We need the piece that hangs one end of a toy car's axle under its deck. The deck is 2.5 mm thick, its top edge chamfered by 0.2 mm, with two 1.8 mm pilot holes for 2.3 mm screws, 5 mm apart in a row 2.5 mm inside the edge. Measure from the midpoint of that pair, on the deck's top: the axle, a plain 2 mm steel wire square to the edge, has its centre 5.8 mm below; a collar that turns with it begins 3.6 mm outboard; the floor is 20.8 mm below. The axle turns dry, indoors, at up to about 750 rpm. It normally pushes up with 0.3 N, and with 7.5 N when a child leans on the car. Volume is 200,000 a year.

At 200,000 a year a small angle in 0.5 mm steel DC01 suits a progressive die, with nickel plating against rust. The foot lies on the deck under two screws, through 2.5 mm holes. The ear folds down past the edge and fills 2.7 to 3.2 mm outboard, which leaves 0.2 mm to the deck and 0.4 mm to the collar.

The axle runs in a 2.15 mm hole, so it has 0.15 mm of play. A second hole lies 3.3 mm lower, and the ear narrows from 9.4 mm to a round tip about it.

The weakest section is the foot across its two holes, where 4.4 mm of width is left. There 7.5 N × 2.95 mm = 22 N mm on 0.18 mm³ gives 121 MPa, under the 140 MPa at which the softest DC01 yields.

The part in FreeCAD (millimetres):

```python
"""Axle bracket. The foot lies on z = 0 with its screws on the X axis; the ear hangs down at -Y."""

from math import acos, atan2, cos, degrees, hypot, radians, sin

import FreeCAD as App
import Part
from FreeCAD import Vector

PLATE_TOP = 20.8  # floor to the deck's top
GRID = 5
WHEEL_D = 30
AXLE_Z = WHEEL_D / 2
SHEET_T = 0.5
BRACKET_W, BRACKET_R, FOOT_L, CORNER_R = 9.4, 0.4, 2.8, 0.5
EAR_IN = 2.7  # screws to the ear's inner face
EAR_DROP = PLATE_TOP - AXLE_Z
EAR_PITCH, EAR_HOLE, EAR_TIP_R, EAR_SHOULDER = 3.3, 2.15, 1.9, 1.2
SCREW_CLEAR = 2.5


def polar(r, angle):
    return r * cos(radians(angle)), r * sin(radians(angle))


def taper_to_tip(half_width, length, r):
    """Where a line from (half_width, 0) touches a round tip of radius r centred at (0, length)."""
    angle = degrees(atan2(-length, half_width) + acos(r / hypot(half_width, length)))
    x, y = polar(r, angle)
    return x, length + y


tip_z = -EAR_DROP - EAR_PITCH
tx, ty = taper_to_tip(BRACKET_W / 2, -tip_z - EAR_SHOULDER, EAR_TIP_R)
fold_y = BRACKET_R - EAR_IN

foot = Part.makeBox(BRACKET_W, FOOT_L - fold_y, SHEET_T, Vector(-BRACKET_W / 2, fold_y, 0))
corners = [
    e for e in foot.Edges
    if e.BoundBox.ZLength > SHEET_T / 2 and abs(e.CenterOfMass.y - FOOT_L) < 1e-4
]
foot = foot.makeFillet(CORNER_R, corners)
for x in (-GRID / 2, GRID / 2):
    foot = foot.cut(Part.makeCylinder(SCREW_CLEAR / 2, SHEET_T, Vector(x, 0, 0)))

fold_face = Part.Face(Part.makePolygon([
    Vector(-BRACKET_W / 2, fold_y, 0),
    Vector(BRACKET_W / 2, fold_y, 0),
    Vector(BRACKET_W / 2, fold_y, SHEET_T),
    Vector(-BRACKET_W / 2, fold_y, SHEET_T),
    Vector(-BRACKET_W / 2, fold_y, 0),
]))
fold = fold_face.revolve(Vector(0, fold_y, -BRACKET_R), Vector(1, 0, 0), 90)

outline = Part.makePolygon([
    Vector(-tx, -EAR_IN, -EAR_SHOULDER - ty),
    Vector(-BRACKET_W / 2, -EAR_IN, -EAR_SHOULDER),
    Vector(-BRACKET_W / 2, -EAR_IN, -BRACKET_R),
    Vector(BRACKET_W / 2, -EAR_IN, -BRACKET_R),
    Vector(BRACKET_W / 2, -EAR_IN, -EAR_SHOULDER),
    Vector(tx, -EAR_IN, -EAR_SHOULDER - ty),
])
tip = Part.Arc(
    Vector(tx, -EAR_IN, -EAR_SHOULDER - ty),
    Vector(0, -EAR_IN, tip_z - EAR_TIP_R),
    Vector(-tx, -EAR_IN, -EAR_SHOULDER - ty),
).toShape()
ear = Part.Face(Part.Wire(outline.Edges + [tip])).extrude(Vector(0, -SHEET_T, 0))
for z in (-EAR_DROP, tip_z):
    ear = ear.cut(Part.makeCylinder(EAR_HOLE / 2, SHEET_T, Vector(0, -EAR_IN, z), Vector(0, -1, 0)))

result = foot.multiFuse([fold, ear]).removeSplitter()
Part.show(result)
```
